Four of these carry a 26 g toy quadcopter on the floor and take the first blow when it falls from 1.5 m. Each one goes up into a blind round hole, 1.85 mm across and 2.7 mm deep, whose mouth is 4.3 mm above the ground, and it must stay in by itself. It should neither mark furniture nor have a sharp end. With four to a craft, 800,000 are needed a year.

A part that cushions, grips its hole and leaves no marks wants a soft, tough plastic, so it is moulded in TPU. It is a plain peg 7.0 mm long: 2.7 mm in the hole and 4.3 mm below it. The top meets the blind end, so a landing pushes on solid plastic and can't drive the peg further in.

It is 2 mm across near the top, 0.15 mm more than the hole, and the squeeze holds it without glue. A small bevel at the upper end starts it into the mouth. From there it tapers to about 1.85 mm at the ground, which lets it leave the mould, and the lower edge is rounded at 0.75 mm. The mould parts just under the upper end, where the line is hidden in the hole.

The part in OpenSCAD (millimetres):

```openscad
// Foot. A soft peg, pressed into the pod's socket from below until it meets the blind end.

$fn = 96;

RIB_DRAFT = 0.6;
LEAD_IN = 0.3;
POD_BOTTOM = 4.3;
FOOT_D = 2;
FOOT_ROUND = 0.75;
FOOT_SOCKET = [1.85, 2.7];  // diameter and depth; its blind end takes the landing
FOOT_TOP = POD_BOTTOM + FOOT_SOCKET[1];
RIB_LEAN = tan(RIB_DRAFT);

module section() {
    bottom_r = FOOT_D / 2 - RIB_LEAN * FOOT_TOP;
    lean = atan((FOOT_D / 2 - bottom_r) / (FOOT_TOP - LEAD_IN));
    // centre of the round, tangent to the bottom and the leaning side
    round_x = bottom_r - FOOT_ROUND * (1 - sin(lean)) / cos(lean);
    steps = $fn / 4;

    polygon(concat(
        [[0, 0]],
        [for (i = [0 : steps])
            let (a = -90 + (90 - lean) * i / steps)
            [round_x + FOOT_ROUND * cos(a), FOOT_ROUND * (1 + sin(a))]],
        [
            [FOOT_D / 2, FOOT_TOP - LEAD_IN],
            [FOOT_D / 2 - LEAD_IN / 2, FOOT_TOP],
            [0, FOOT_TOP]
        ]
    ));
}

module foot() {
    rotate_extrude() section();
}

foot();
```
